Near the tip of a robot's hollow forearm there is a window on each side, 89.2 × 19.2 mm at its mouth, where cables leave. We need the lid, the same for both sides: 600 a year. Round the window is a machined seat of about 123 × 43 mm with four M4 threads on a 108 × 28 mm rectangle. A rubber gasket 1 mm thick lies between, and a washer in each of its screw holes stops it at 0.8 mm. Two cables or hoses, 5 to 9.5 mm thick, pass each lid in M16 × 1.5 glands, 19 mm across flats, which are tightened from outside. The hall is dusty and wet, and the lid must press the gasket evenly.

A flat plate does this, so it is laser-cut from S235, tumbled and painted, with the threads masked. At 122 × 42 mm it ends just inside the seat's edge, so no overhang catches dirt.

The glands sit on the long centre line, 24 mm either side of the middle. Their 16 mm threads then enter the 19.2 mm high window with 1.6 mm to spare above and below, and a spanner fits between them.

The thickness is 4 mm. That gives each gland's 1.5 mm pitch a little over two and a half turns, so no nut is needed inside the arm, where no hand reaches. But over the 108 mm between its screws the plate is not stiff enough for solid rubber: squeezing that by 0.2 mm takes about 0.8 MPa, or 18 N per mm of length on the two 11 mm wide long rims, which would bow the plate by nearly 0.7 mm, so the gasket would hardly be pressed at mid-length and could let in water and dust. The gasket's designer is therefore asked for soft closed-cell sponge rubber 1.5 mm thick in place of the 1 mm rubber, with the same outline and washers. At 0.8 mm it pushes back with only about 0.15 MPa and bows the plate by about 0.1 mm, out of a squeeze of 0.7 mm. The four screw holes are 4.5 mm, and the corners have a 5 mm radius.

CAD program (build123d, mm):

```python
"""Tip lid."""

import math
from typing import NamedTuple
from build123d import *

PITCH = {3: 0.5, 4: 0.7, 5: 0.8, 6: 1, 8: 1.25, 10: 1.5, 12: 1.75, 16: 2}
CLEAR = {3: 3.4, 4: 4.5, 5: 5.5, 6: 6.6, 8: 9, 10: 11, 12: 13.5, 16: 18}
POINT = 0.3  # length of a drill's point, in diameters


class Holes(NamedTuple):
    """A pattern of holes that go down from a plane. kind: drill, tap or ream; head: a counterbore (d, depth) or a countersink (d,); gallery: how deep the core drill runs on."""

    plane: Plane
    spots: list
    d: float
    depth: float
    kind: str = "drill"
    through: bool = False
    head: tuple = ()
    fine: float = 0
    gallery: float = 0

    @property
    def pitch(self):
        return self.fine or PITCH[self.d]

    @property
    def core(self):
        return round(self.d - self.pitch + 0.001, 1) if self.kind == "tap" else round(self.d - 0.2, 1) if self.kind == "ream" else self.d

    @property
    def drilled(self):
        return self.gallery or self.depth + (2 * self.pitch if self.kind == "tap" else 1.5 if self.kind == "ream" else 0)

    def places(self, lift=0):
        return [self.plane.location * Pos(x, y, lift) for x, y in self.spots]


def top(z, x=0, y=0):
    return Plane((x, y, z), (1, 0, 0), (0, 0, 1))


def polar(r, angle):
    return r * math.cos(math.radians(angle)), r * math.sin(math.radians(angle))


def corners(dx, dy, x=0, y=0):
    return [(x + i * dx / 2, y + j * dy / 2) for i, j in ((1, 1), (-1, 1), (-1, -1), (1, -1))]


def oblong(w, h, r, x=0, y=0):
    return [(*spot, r) for spot in corners(w - 2 * r, h - 2 * r, x, y)]


def disc(d, x=0, y=0):
    return [(x, y, d / 2)]


GLAND_D = 16
LID_T = 4  # stiff enough for a gasket of soft sponge rubber, but not of solid rubber
TIP_LID = (637, 122, 42, 0)
LID_INSET = 7
TIP_LID_PORTS = Holes(top(LID_T), [(24, 0), (-24, 0)], GLAND_D, LID_T, "tap", True, fine=1.5)


def lid_spots(lid):
    return corners(lid[1] - 2 * LID_INSET, lid[2] - 2 * LID_INSET)


def arc(centre, a, b, way):
    """An arc from a to b about the centre, anticlockwise if way > 0."""
    start, end = (math.atan2(p.Y - centre.Y, p.X - centre.X) for p in (a, b))
    sweep = (end - start) % math.tau if way > 0 else -((start - end) % math.tau)
    return Edge.make_three_point_arc(a, centre + Vector(*polar((a - centre).length, math.degrees(start + sweep / 2))), b)


def belt(rounds, grow=0.0):
    """The outline that runs anticlockwise round circles (x, y, r). A bare number is the radius of an arc from one to the next, negative if hollow."""
    circles = [(Vector(c[0], c[1]), c[2] + grow, after) for c, after in zip(rounds, [*rounds[1:], None]) if isinstance(c, tuple)]
    if len(circles) == 1:
        return Wire.make_circle(circles[0][1], Plane(circles[0][0]))
    spans = []
    for (a, ra, after), (b, rb, _) in zip(circles, circles[1:] + circles[:1]):
        apart, heading = (b - a).length, math.degrees(math.atan2(b.Y - a.Y, b.X - a.X))
        if isinstance(after, (int, float)):
            radius = after + grow
            to_a, to_b = abs(radius - ra), abs(radius - rb)
            aside = math.degrees(math.acos((to_a**2 + apart**2 - to_b**2) / (2 * to_a * apart)))
            centre = a + Vector(*polar(to_a, heading + math.copysign(aside, radius)))
            start, end = centre + (a - centre) * (radius / (radius - ra)), centre + (b - centre) * (radius / (radius - rb))
            spans.append((start, end, arc(centre, start, end, radius)))
        else:
            out = Vector(*polar(1, heading + math.degrees(math.asin((ra - rb) / apart)) - 90))
            spans.append((a + out * ra, b + out * rb, Edge.make_line(a + out * ra, b + out * rb)))
    edges = []
    for (centre, r, _), before, span in zip(circles, spans[-1:] + spans[:-1], spans):
        edges += [arc(centre, before[1], span[0], r), span[2]] if (before[1] - span[0]).length > 1e-6 else [span[2]]
    return Wire(edges)


def rounded_polygon(points):
    """A closed outline through points (x, y), or (x, y, r) for a rounded corner."""
    stops = []
    for before, here, after in zip(points[-1:] + points[:-1], points, points[1:] + points[:1]):
        corner = Vector(here[:2])
        if len(here) == 2:
            stops.append((corner, corner, None))
            continue
        back, on = (Vector(before[:2]) - corner).normalized(), (Vector(after[:2]) - corner).normalized()
        half = math.acos(back.dot(on)) / 2
        a, b = corner + back * (here[2] / math.tan(half)), corner + on * (here[2] / math.tan(half))
        stops.append((a, b, Edge.make_three_point_arc(a, corner + (back + on).normalized() * (here[2] / math.sin(half) - here[2]), b)))
    return Wire([edge for (_, b, bend), (a, _, _) in zip(stops, stops[1:] + stops[:1]) for edge in (bend, Edge.make_line(b, a)) if edge])


def sketch(rounds, plane=Plane.XY):
    return plane * Face(belt(rounds))


def spun(profile, plane=Plane.XY):
    """A profile of (r, z) turned about the plane's z."""
    return plane * Solid.revolve(Plane.XZ * Face(rounded_polygon(profile)), 360, Axis.Z)


def cut_holes(*patterns):
    for holes in patterns:
        r, core, above = holes.d / 2, holes.core / 2, 1.5
        mouth = [(r, above)]
        if len(holes.head) == 2:
            mouth = [(holes.head[0] / 2, above), (holes.head[0] / 2, -holes.head[1]), (r, -holes.head[1])]
        elif holes.head:
            mouth = [(holes.head[0] / 2 + above, above), (r, r - holes.head[0] / 2)]
        if holes.through:
            foot = [(r, -holes.depth - 0.5), (0, -holes.depth - 0.5)]
        else:
            foot = [(r, -holes.depth), *([(core, -holes.depth), (core, -holes.drilled)] if core < r else []), (0, -holes.drilled - POINT * holes.core)]
        tool = spun([(0, above), *mouth, *foot])
        add([place * tool for place in holes.places()], mode=Mode.SUBTRACT)


def pierced(rounds, spots, d, *windows):
    return sketch(rounds) - [sketch(opening) for opening in (*[disc(d, *spot) for spot in spots], *windows)]


def lid_sketch(lid):
    return pierced(oblong(lid[1], lid[2], 5), lid_spots(lid), CLEAR[4])


with BuildPart() as part:
    extrude(lid_sketch(TIP_LID), LID_T)
    cut_holes(TIP_LID_PORTS)

result = part.part
```
